- Keeps a slide-in battery home in its tray; a customer removes it to change the pack.
- Datum: front face of the tray's two ears, on the battery's centreline.
- Ears: an M5 nut in each, 93 either side of centre.
- Battery: 11.5 kg, 156 wide, its end face 4 behind the datum. A foam pad, 6 thick when free, fills that gap. The pack's handle starts 35 above the nuts' line.
- Load: take 3 g outwards, about 340 N.
- It goes in and out through an opening 208 wide and 118 high, with 31 free in front of the ears.
- Dry, indoors. 100 a year.

A flat bar across both ears is enough, and two M5 screws make the battery change quick. It is 202 mm long, so it bears on both ears and still passes the 208 mm opening. At 26 mm high it stays well below the handle and gives the foam pad a broad back; the pad is squeezed from 6 to 4 mm and stops the pack rattling.

Thickness comes from bending. With all 340 N taken at mid-span, 340 × 186 / 4 = 15,800 N mm on a 26 × 6 mm section gives about 101 MPa, under half of S235's yield. The bar is laser-cut with 4 mm corner radii and two 5.5 mm holes, then zinc-plated because it is handled bare. It needs no bend and no thread. Left square, its cut edges could cut the customer's fingers at a battery change, so all of them, the holes' too, are broken by 0.3 mm before plating.

The part in CadQuery (millimetres):

```python
"""Lock bar."""

import cadquery as cq

CLEAR = {3: 3.4, 4: 4.5, 5: 5.5, 6: 6.6, 8: 9, 10: 11}
EDGE_BREAK = 0.3  # on cut edges that a hand meets
BOTH = (-1, 1)
SHEET_T = 3
TRAY_W = 160
TRAY_FLANGE = 18
TRAY_TAP_X = 93
LOCK_H = 26
LOCK_T = 6
LOCK_SCREWS = [(s * TRAY_TAP_X, 0) for s in BOTH]

TRAY_OUT = TRAY_W / 2 + SHEET_T
LID_W = 2 * (TRAY_OUT + TRAY_FLANGE)

result = (
    cq.Workplane("XY")
    .box(LID_W, LOCK_H, LOCK_T, centered=(True, True, False))
    .edges("|Z")
    .fillet(4)
    .faces(">Z")
    .workplane()
    .pushPoints(LOCK_SCREWS)
    .hole(CLEAR[5])
    .faces("|Z")
    .edges()
    .chamfer(EDGE_BREAK)
)
```
